A breaker's insulating barriers form one light box that hooks into a shelf at the front, and at the rear needs three catches which keep it from sliding back or lifting, yet let a fitter free it by hand; 1,800 a year. Each catch starts from an M5 thread in the steel back panel; the box's rear strip, 3 thick, has its back face 77 in front of that panel and runs from 57 to 116 above the thread. To come out, the box moves 10 rearward and then up, and no catch may stand higher than the barriers, whose tops are 144 above the thread.

A single bent leaf can be bracket and stop at once. I cut it from 301 spring strip, 0.8 thick and 20 wide, and bend it four times; at this volume that needs no die, and stainless needs no plating.

From its foot on the panel a leg runs 76 forward, then the leaf rises behind the strip and stops it from sliding back. Leg and leaf form a long spring that yields to a thumb at its top, but not by the full 10 mm at the strip's lower edge, which is only 12 above the leg.

Above the strip the leaf kinks forward over its top edge and 1.6 past its front face. To clear the strip it must go back by 4.6, and by 14.6 once the box has moved its 10. The kink's underside slopes at 45°, so a lift of some 1 N at each catch would push it aside. What holds the box down is its hooks, which the leaf keeps under the shelf: their play of 0.3, 48 behind the box's front edge, lets the strip, 223 behind that edge, rise by only 1.4. The kink's upper side slopes too, but the box can't snap in: it comes down 10 to the rear, where the strip would land behind the leaf.

So a thumb on the leaf can't free the box: with the kink, 79 above the leg, pressed back by 14.6, the strip's lower edge can go back 14.6 × 12/79 = 2.2 at most, not 10. I therefore fasten each catch with an M5 × 10 knurled thumb screw, which a hand reaches from above, between strip and panel. A spring washer keeps it tight, without thread lock. Undone by hand, it lets the catch lift straight off before the box comes out; the catch goes on again once the box is home.

The end stands 27.5 above the strip as a tab to lift the catch by, with corners rounded to 9, and stays just under the barriers' tops. The screw hole is 5.5.

CAD program (build123d, mm):

```python
"""Barrier clip. A leaf that stands behind the rear strip and keeps the barriers from sliding back.
An M5 knurled thumb screw with a spring washer holds it; undone by hand, it lets the clip lift off.
y runs rearward and z up; the thread in the panel's front face is at x = 0, y = 80, z = 578."""

import math
from build123d import *

def polar(origin, radius, angle):
    return origin[0] + radius * math.cos(math.radians(angle)), origin[1] + radius * math.sin(math.radians(angle))


def aim(a, b):
    return math.degrees(math.atan2(b[1] - a[1], b[0] - a[0])) % 360


O = (0, 0)
THROUGH = 800
CLEAR = {3: 3.4, 4: 4.5, 5: 5.5, 6: 6.6, 8: 9, 10: 11, 12: 13.5}
PANEL_Y = 80
BARRIER_T = 3
BARRIER_TOP = 722
STRIP_HIGH = 59
REAR_STRIP_Z = 664.5
LATCH_SCREW_Z = 578
CLIP_T = 0.8


def outline(*corners):
    """A polygon; a third number rounds that corner."""
    points = [c[:2] for c in corners]
    area = sum(a[0] * b[1] - a[1] * b[0] for a, b in zip(points, points[1:] + points[:1]))
    with BuildSketch() as sketch:
        Polygon(*(points if area > 0 else points[::-1]), align=None)
        for x, y, *radius in corners:
            if radius and radius[0]:
                fillet(sketch.vertices().sort_by_distance((x, y, 0))[0], radius[0])
    return sketch.sketch


def bent(path, t, radius):
    """The section of a bent sheet, which lies to the left of the path; radius is the inside one."""
    ways = [aim(a, b) for a, b in zip(path, path[1:])]
    near, far = [path[0]], [polar(path[0], t, ways[0] + 90)]
    for point, before, after in zip(path[1:], ways, ways[1:]):
        turn = (after - before + 180) % 360 - 180
        near.append((*point, radius + t * (turn > 0)))
        far.append((*polar(point, t / math.cos(math.radians(turn / 2)), before + turn / 2 + 90), radius + t * (turn < 0)))
    return outline(*near, path[-1], polar(path[-1], t, ways[-1] + 90), *far[::-1])


def tapered(sketch, high, angle):
    with BuildPart() as p:
        extrude(sketch, high)
        draft(p.faces().filter_by(Plane.XY, reverse=True), Plane.XY, angle if high > 0 else -angle)
    return p.part


def pad(sketch, start, end, plane=Plane.XY, draft=0, mode=Mode.ADD):
    """Extrudes a sketch between two heights over a plane. Draft narrows it on its way; a negative one widens it."""
    if draft:
        add(plane.offset(start) * tapered(sketch, end - start, draft), mode=mode)
    else:
        extrude(plane.offset(start) * sketch, end - start, mode=mode)


def holes(d, *centres, plane=Plane.XY):
    with Locations(*[plane * Pos(*c) for c in centres or [O]]):
        Hole(d / 2, THROUGH)


over, under, back = REAR_STRIP_Z + STRIP_HIGH / 2, REAR_STRIP_Z - STRIP_HIGH / 2 - 12, PANEL_Y - CLIP_T
path = [(BARRIER_T, BARRIER_TOP - 0.5), (-2, over + 6.5), (BARRIER_T, over + 1.5), (BARRIER_T, under), (back, under), (back, LATCH_SCREW_Z - 10)]
with BuildPart() as p:
    pad(bent(path, CLIP_T, 4 * CLIP_T), -10, 10, Plane.YZ)
    fillet(p.edges().filter_by(Axis.X, reverse=True).sort_by(Axis.Z)[-2:], 9)
    holes(CLEAR[5], (0, LATCH_SCREW_Z), plane=Plane.XZ)

result = p.part
```
